This is the swinging body of a hollow robot wrist. Datum: where bend axis y and tool axis x cross, in mm.

- The fork's cheeks are at y −59 and 63.
- Right: a reducer 90 across, seated at y −34, with eight M3 on an 82 circle; 56 N m peak.
- Left: a trunnion with a 29 pilot, seated at y 60, with four M3 on a 40 circle. A mitre gear follows it inwards.
- Front: a bearing housing at x 65, with M5 at (±43, ±43) and 5 mm dowels at (−46, 22) and (22, −46).
- A gear 70 across turns on the tool axis, x 52 to 61. Its lip, 52 across, reaches back to x 47; an O-ring of 1.5 mm cord round it keeps the grease from the cable.
- Its pinion's 29 mm sleeve lies from x 17 to 51, on y 43, z 0.2. It is turned to set the mesh, then locked; a second mitre gear sits behind it.
- A cable passes through a 50 bore and bends −90° to 135°.
- Both gear rooms need grease; 800 a year.

The cable decides the shape. Behind a front block with the 50 mm bore, the body splits into two ears 51 mm apart, so the cable can bend between them as the wrist swings.

The right ear is a drum with a 90 mm bore for the reducer, walled 5 to 6 mm. Eight M3 screws at 3.5 kN hold 8 × 3.5 kN × 0.15 × 41 mm = 172 N m by friction, against 56. The left ear houses the mitre gears. Drum and ear end at y −55 and 60, 4 and 3 mm clear of the cheeks.

Weight here loads every joint behind it, so it is A356. Sand casting with a core between the ears forms the gap, and the seats are then milled from three sides.

The sleeve lies in a 29 mm bore, and two M5 set screws from above lock it once the mesh is set. A 4.5 mm drilled way joins the two gear rooms. Grease enters at the mitre gears and leaves at the spur pair, through plugged ports.

The model, in CadQuery:

```python
"""Wrist body."""

import math
import cadquery as cq

DRAFT = 1.5
LEAD = 0.5  # lead-in chamfer of seats and spigots
PITCH = {3: 0.5, 4: 0.7, 5: 0.8, 6: 1, 8: 1.25, 10: 1.5, 12: 1.75, 16: 2}
DOWEL = (5, 16)  # of covers and housings; the second of each pair is a diamond pin
PLUG_D, PLUG_L, FINE = 10, 8, 1


def tap_drill(d, depth, fine):
    """Diameter and depth of the hole under a thread."""
    pitch = fine or PITCH[d]
    return round(d - pitch + 0.01, 1), depth + 2 * pitch


# Each machined feature is a side, a level, its spots and the wall of its tool as points (d, z).
def bore(side, level, spots, d, depth, fit=False):  # fit: H7, with a lead-in
    mouth = [(d + 2 * LEAD + 0.4, 0.2), (d, -LEAD)] if fit else [(d, 0.2)]
    return side, level, spots, [*mouth, (d, -depth)]


def drill(side, level, spots, d, depth):
    return side, level, spots, [(d, 0.2), (d, -depth)]


def tap(side, level, spots, d, depth, fine=0):  # fine: the pitch, if it isn't the coarse one
    core, core_depth = tap_drill(d, depth, fine)
    return side, level, spots, [(d, 0.2), (d, -depth), (core, -depth), (core, -core_depth)]


def port(side, level, at, depth, d=5):
    """A grease way, shut by a flush DIN 906 plug."""
    return [drill(side, level, [at], d, depth), tap(side, level, [at], PLUG_D, PLUG_L + 3, FINE)]


def polar(r, angle, centre=(0, 0)):
    return centre[0] + r * math.cos(math.radians(angle)), centre[1] + r * math.sin(math.radians(angle))


def ring(d, count, centre=(0, 0), start=None):
    start = 180 / count if start is None else start
    return [polar(d / 2, start + 360 * k / count, centre) for k in range(count)]


def corners(u0, u1, v0, v1):
    return [(u0, v0), (u1, v0), (u1, v1), (u0, v1)]


def inset(outline, by):
    return [(u, v, r - by) for u, v, r in outline]


def band(outline):
    """Start, middle and end of the arc on which the band lies on each circle."""
    normals = []
    for (u0, v0, r0), (u1, v1, r1) in zip(outline, outline[1:] + outline[:1]):
        normals.append(math.degrees(math.atan2(v1 - v0, u1 - u0) - math.acos((r0 - r1) / math.hypot(u1 - u0, v1 - v0))))
    arcs = []
    for k, (u, v, r) in enumerate(outline):
        sweep = (normals[k] - normals[k - 1]) % 360
        arcs.append([polar(r, normals[k - 1] + f * sweep, (u, v)) for f in (0, 0.5, 1)])
    return arcs


def zero_mark(side, level, at):
    """A drilled dot. The two of a joint stand in line at its zero, and so tell the motor's turn"""
    return drill(side, level, [at], 3, 1.5)


CENTRE = [(0, 0)]
CABLE_BORE = 50
TWIST_MODULE, TWIST_TEETH, TWIST_PINION_TEETH, TWIST_FACE, TWIST_GEAR_X = 1, 68, 18, 9, 52
MITRE_BACK = 17
TWIST_Y = TWIST_MODULE * (TWIST_TEETH + TWIST_PINION_TEETH) / 2
ECCENTRIC = 0.2
EAR_IN, DRUM_Y, EAR_Y, WRIST_DRUM_D, EAR_D = 25.5, -55, 60, 102, 60
WRIST_HEAD = [(-39, -39, 15), (0, -16, 40), (39, -39, 15), (TWIST_Y, 0, 17.5), (39, 39, 15), (0, 16, 40), (-39, 39, 15)]
WRIST_BACK = 40
WRIST_FRONT = 65
WRIST_SCREWS, WRIST_DOWELS = corners(-43, 43, -43, 43), [(-46, 22), (22, -46)]
BEND_SEAT = -34
BEND_OD = 90
BEND_CIRCLE = 82
SLEEVE_D = 29
SLEEVE_L = 34
TRUNNION_SCREWS = [polar(20, a) for a in (65, 150, 210, 295)]
GEAR_LIP_D = 52
GEAR_LIP_X = 47
GEAR_FLOOR = TWIST_GEAR_X - 0.5
SLEEVE_LOCK = tap("+Z", 33, [(MITRE_BACK + SLEEVE_L / 2, TWIST_Y + y) for y in (-4.5, 4.5)], 5, 21)  # sleeve set screws: they rock the sleeve's flat and lock it
WRIST_CUTS = [
    bore("+X", WRIST_FRONT, CENTRE, 73, WRIST_FRONT - GEAR_FLOOR),  # gear room
    bore("+X", GEAR_FLOOR, CENTRE, GEAR_LIP_D + 2.5, 1.8),  # seal seat
    bore("+X", GEAR_FLOOR, CENTRE, GEAR_LIP_D + 0.6, GEAR_FLOOR - GEAR_LIP_X + 0.5),  # room for the gear's lip
    bore("+X", GEAR_FLOOR, CENTRE, CABLE_BORE, 12.5),  # cable way
    bore("+X", WRIST_FRONT, [(TWIST_Y, ECCENTRIC)], SLEEVE_D, WRIST_FRONT - MITRE_BACK, True),  # sleeve seat
    bore("+X", MITRE_BACK, [(TWIST_Y, 0)], SLEEVE_D - 1.4, 12),  # mitre gear room
    tap("+X", WRIST_FRONT, WRIST_SCREWS, 5, 10),  # housing screws
    bore("+X", WRIST_FRONT, WRIST_DOWELS, DOWEL[0], 9, True),  # housing dowels
    bore("-Y", DRUM_Y, CENTRE, BEND_OD, BEND_SEAT - DRUM_Y, True),  # bend reducer seat
    tap("-Y", BEND_SEAT, ring(BEND_CIRCLE, 8), 3, 10),  # bend reducer screws
    bore("+Y", EAR_Y, CENTRE, SLEEVE_D, 31, True),  # trunnion pilot
    tap("+Y", EAR_Y, TRUNNION_SCREWS, 3, 8),  # trunnion screws
]
WRIST_PORTS = [
    *port("-X", 0.4 - EAR_D / 2, (TWIST_Y, 0), 17),  # in at the mitre gears
    *port("-Y", -54, (TWIST_GEAR_X + TWIST_FACE / 2, 0), 19),  # out at the spur pair
]
GREASE_WAY = drill("+X", GEAR_FLOOR, [(30.5, -13.5)], 4.5, GEAR_FLOOR - 2)  # past the sleeve; joins the two gear rooms
WRIST_MARK = zero_mark("+Z", WRIST_DRUM_D / 2 - 0.5, (0, DRUM_Y + 5))


def way(side):
    return tuple((1 if side[0] == "+" else -1) * (side[1] == a) for a in "XYZ")


def spot(axis, level, at=(0, 0)):
    u, v = at
    return {"X": (level, u, v), "Y": (u, level, v), "Z": (u, v, level)}[axis[-1]]


def seat(side, level, at=(0, 0), heading=0):
    """A place on a side of a piece: z points out of that side, x along the heading."""
    return cq.Location(cq.Plane(spot(side, level, at), spot(side, 0, polar(1, heading)), way(side)))


def rim(work, outline):
    """The band around the outline's circles, drawn on a workplane."""
    first, *others = band(outline)
    work = work.moveTo(*first[0]).threePointArc(*first[1:])
    for start, middle, end in others:
        work = work.lineTo(*start).threePointArc(middle, end)
    return work.close()


def drafted(outline, start, end):
    """The outline drawn out along y from start to end, narrowing by the draft."""
    far = inset(outline, abs(end - start) * math.tan(math.radians(DRAFT)))
    wires = [rim(cq.Workplane("XZ", origin=(0, y, 0)), o).val() for y, o in ((start, outline), (end, far))]
    return cq.Workplane(obj=cq.Solid.makeLoft(wires, True))


def chips(side, level, spots, wall):
    """The solids that one machined feature takes away."""
    profile = [(d / 2, z) for d, z in [(0, 0.2), *wall, (0, wall[-1][1])]]
    tool = cq.Workplane("XZ").polyline(profile).close().revolve(360, (0, 0), (0, 1)).val()
    return [tool.moved(seat(side, level, at, 7)) for at in spots]


head = (
    rim(cq.Workplane("YZ", origin=(WRIST_BACK, 0, 0)), WRIST_HEAD)
    .extrude(WRIST_FRONT - WRIST_BACK)
    .faces("<X").edges().fillet(5)
)
drum = (
    drafted([(0, 0, WRIST_DRUM_D / 2), (46, -42, 6), (46, 42, 6)], -EAR_IN, DRUM_Y)
    .faces("<Y").edges().fillet(2)
)
ear = (
    drafted([(0, 0, EAR_D / 2), (50, -24, 10), (50, 24, 10)], EAR_IN, EAR_Y + 2)
    .faces(">Y").edges().fillet(5)
)

# trunnion seat
trunnion_flat = cq.Workplane("XZ", origin=(0, EAR_Y, 0)).rect(210, 210).extrude(-4)
piece = head.union(drum).union(ear).cut(trunnion_flat)

cuts = [*WRIST_CUTS, SLEEVE_LOCK, GREASE_WAY, WRIST_MARK, *WRIST_PORTS]
for side in sorted({cut[0] for cut in cuts}):
    tools = [chip for cut in cuts if cut[0] == side for chip in chips(*cut)]
    piece = piece.cut(cq.Workplane().newObject(tools), clean=False)

result = piece
```
